On each side of the hull, an upper and a lower rail must be tied together at each of three hoops. Design that tie; one shape should serve all six places, 72 a year.

Measure from the hoop's middle along the hull, and from the hull's axis in height. The upper rail and the bushes over the lower rail offer one flat plane. M8 screws pass there at ±16.5 mm, both 17.5 mm above and 17.5 mm below the axis. Four more, which also hold the shell's edge, pass at ±84 and ±117 mm, 17.5 mm below. The neighbouring strips begin 170.5 mm from the hoop, but 170 mm at the bow and stern ends of the row.

At the middle hoop a thruster's mounting plate lies flat on the outside. All eight screws pass through it too, and have their heads sunk in it. In a proof lift, one tie passes about 2 kN upward. Sea water.

The load is small: 2 kN over the two upper screws is 1 kN each, mostly carried by friction. Flatness and the row of screws decide the shape, so this is a plain strip of 6061-T6, cut by laser and countersunk in a jig.

It is 6 mm thick, which sinks an M8 countersunk head fully and leaves 1.5 mm of straight hole under it. So the outside stays flush at the two end hoops. At the middle one the heads sit in the thruster's plate, which lies flat over the strap's empty countersinks.

At 70 mm high, it has as much metal beyond each row of screws as there is from the row to the axis: 17.5 mm. It is 339 mm long and all but fills the room between its neighbours, so the strips make one line along the hull. A length of 340 mm would leave no gap at all to the strips that begin at 170 mm, and a strap cut slightly long would foul them before its countersunk heads seat. The millimetre less leaves 0.5 mm there and 1 mm at the others. The holes are symmetrical about the hoop, so the same strap fits port and starboard.

The model, in OpenSCAD:

```openscad
// Hoop strap. Ties the upper rail to the lower one at each hoop.

$fn = 96;

eps = 0.01;

SCREW = 8;
CLEAR = 9;
STRIP_T = 6;
STRIP_H = 70;
ROW = 17.5;  // the strips' screws: rows above and below the axis,
SCREW_STEP = 33;  // and pitch along it
STRAP_LENGTH = 339;  // the length leaves 0.5 to the nearest strips
STRAP_SCREWS = [-117, -84, 84, 117];

// For an ISO 10642 head, 2.24 d across.
module countersink(size, depth) {
    head = 1.12 * size;
    hole = CLEAR / 2;
    rotate_extrude()
        polygon([
            [0, 0.5],
            [head + 0.5, 0.5],
            [hole, hole - head],
            [hole, -depth - eps],
            [0, -depth - eps]
        ]);
}

hoop_screws = [for (y = [ROW, -ROW], k = [-1, 1]) [k * SCREW_STEP / 2, y]];
strap_screws = [for (x = STRAP_SCREWS) [x, -ROW]];

difference() {
    translate([-STRAP_LENGTH / 2, -STRIP_H / 2, 0])
        cube([STRAP_LENGTH, STRIP_H, STRIP_T]);
    for (p = concat(hoop_screws, strap_screws))
        translate([p[0], p[1], STRIP_T])
            countersink(SCREW, STRIP_T);
}
```
